On the right side of a small floor robot, this part hangs a swinging motor cradle from an 8 mm acrylic plate, whose top is 76 mm above the floor. Measured from the floor point under the axle's middle (x right, y back, z up), the plate's edge is at x = 99, the tyre's side at 105 and the cradle's outer face at 100, with motor screw heads to 101.7 on a 31 mm circle around y = 0, z = 49. An M3 pivot stud belongs at y = -60, z = 30, and the cradle's lower rear corner (y = 34, z = 44) must be caught after a 10° drop. Four M3 screws rise through the plate at x = 70 and 84, y = ±22; a body shell leaves 2.5 mm over the plate. The pivot takes 27 N fore and aft, or 13 N sideways. Indoors, 20 a year.

Only 6 mm lies between plate and tyre, so I use one 2 mm steel sheet: a foot on the plate, and a flange hanging at x = 101 to 103. It also passes under the shell's 2.5 mm gap. Laser cutting and two bends need no tool of their own, and zinc stops rust.

The flange splits into two legs. The front one carries a 3 mm hole for the stud, drilled in a jig so that both pivots line up. The rear one turns inward as a hook, its top at 27.5 mm, where the cradle's corner lands after 10°. Between them the sheet is cut away up to 68 mm, because the motor's screw heads would otherwise hit it.

The front leg is 15 mm wide, but only 11 mm where it meets the upper bend beside the cut-away, 59 mm from the pivot. Sideways, 13 N x 59 mm over 7.3 mm³ gives 105 MPa there, under half of the steel's 235. The 4.2 mm holes in the foot take clinch nuts, so the screws can come from below.

The part in build123d (millimetres):

```python
"""Right motor bracket. The foot lies on the plate; the flange hangs through the wheel notch. The origin lies on the floor, under the flange's inner face."""

import math
from build123d import *

CLINCH_HOLE = 4.2  # shank of an M3 self-clinching nut
PLATE_T = 8
PLATE_TOP = 76
PLATE_UNDER = PLATE_TOP - PLATE_T
PIVOT_Y = -60
PIVOT_Z = 30
PIVOT_EYE_R = 7.5
STUD_D = 3
BRACKET_W = 40
BRACKET_T = 2
BRACKET_BEND = 2
BRACKET_FOOT, BRACKET_FOOT_W, BRACKET_NECK, BRACKET_CORNER = 37, 54, 10, 3
BRACKET_BOLTS = [(x, y) for x in (-31, -17) for y in (-22, 22)]  # from the flange, and clear of the gearmotor
ARCH = [(-20, 54), (-11, PLATE_UNDER), (12, PLATE_UNDER), (28, 50)]  # y, z: where the bracket spans the gearbox's screws
HOOK_L, HOOK_W, HOOK_TOP, HOOK_SHOULDER = 12, 14, 27.5, 60
UP = (Align.CENTER, Align.CENTER, Align.MIN)


def bracket_foot():
    """What lies on the plate, up to the bend: wide inside the body shell, narrow where it comes out under the shell's edge."""
    with BuildSketch() as foot:
        with Locations((-BRACKET_NECK, 0)):
            RectangleRounded(BRACKET_FOOT - BRACKET_NECK, BRACKET_FOOT_W, BRACKET_CORNER, align=(Align.MAX, Align.CENTER))
        with Locations((-BRACKET_BEND, 0)):
            Rectangle(BRACKET_NECK, BRACKET_W, align=(Align.MAX, Align.CENTER))
        with Locations(*BRACKET_BOLTS):
            Circle(CLINCH_HOLE / 2, mode=Mode.SUBTRACT)
    return foot.sketch


def bracket_flange():
    """Between the two bends, as y and the height over the floor: one leg carries the pivot, the other the hook"""
    top, foot, hook_y, slant = PLATE_TOP - BRACKET_BEND, HOOK_TOP + BRACKET_BEND, ARCH[-1][0], PIVOT_EYE_R * math.sqrt(0.5)
    with BuildSketch() as flange:
        Polygon((BRACKET_W / 2, top), (-BRACKET_W / 2, top), (PIVOT_Y - slant, PIVOT_Z + slant), (PIVOT_Y + slant, PIVOT_Z - slant), *ARCH,
                (hook_y, foot), (hook_y + HOOK_W, foot), (hook_y + HOOK_W, HOOK_SHOULDER), align=None)
        fillet(flange.vertices().filter_by(lambda v: (round(v.X), round(v.Y)) in (*ARCH, (hook_y + HOOK_W, HOOK_SHOULDER))), 2 * BRACKET_CORNER)
        with Locations((PIVOT_Y, PIVOT_Z)):
            Circle(PIVOT_EYE_R + 0.5)
    return flange.sketch


def bracket_hook():
    """What turns inward under the cradle, from its bend on"""
    with BuildSketch() as hook:
        with Locations((-BRACKET_BEND, ARCH[-1][0])):
            Rectangle(HOOK_L - BRACKET_BEND, HOOK_W, align=(Align.MAX, Align.MIN))
        fillet(hook.vertices().group_by(Axis.X)[0], BRACKET_CORNER)
    return hook.sketch


def bend_section(radius, thickness):
    """A right-angle bend about the origin, from +x to +y."""
    with BuildSketch() as section:
        Circle(radius + thickness)
        Circle(radius, mode=Mode.SUBTRACT)
        Rectangle(radius + thickness, radius + thickness, align=(Align.MIN, Align.MIN), mode=Mode.INTERSECT)
    return section.sketch


bend = Plane.XZ * bend_section(BRACKET_BEND, BRACKET_T)
with BuildPart() as bracket:
    extrude(Plane.XY.offset(PLATE_TOP) * bracket_foot(), amount=BRACKET_T, dir=(0, 0, 1))
    extrude(Pos(-BRACKET_BEND, 0, PLATE_TOP - BRACKET_BEND) * bend, amount=BRACKET_W / 2, both=True)
    extrude(Plane.YZ * bracket_flange(), amount=BRACKET_T, dir=(1, 0, 0))
    extrude(Pos(-BRACKET_BEND, ARCH[-1][0], HOOK_TOP + BRACKET_BEND) * Rot(0, 90, 0) * bend, amount=HOOK_W, dir=(0, 1, 0))
    extrude(Plane.XY.offset(HOOK_TOP) * bracket_hook(), amount=BRACKET_T, dir=(0, 0, -1))
    with Locations(Pos(0, PIVOT_Y, PIVOT_Z) * Rot(0, 90, 0)):
        Cylinder(STUD_D / 2, BRACKET_T, align=UP, mode=Mode.SUBTRACT)

result = bracket.part
```
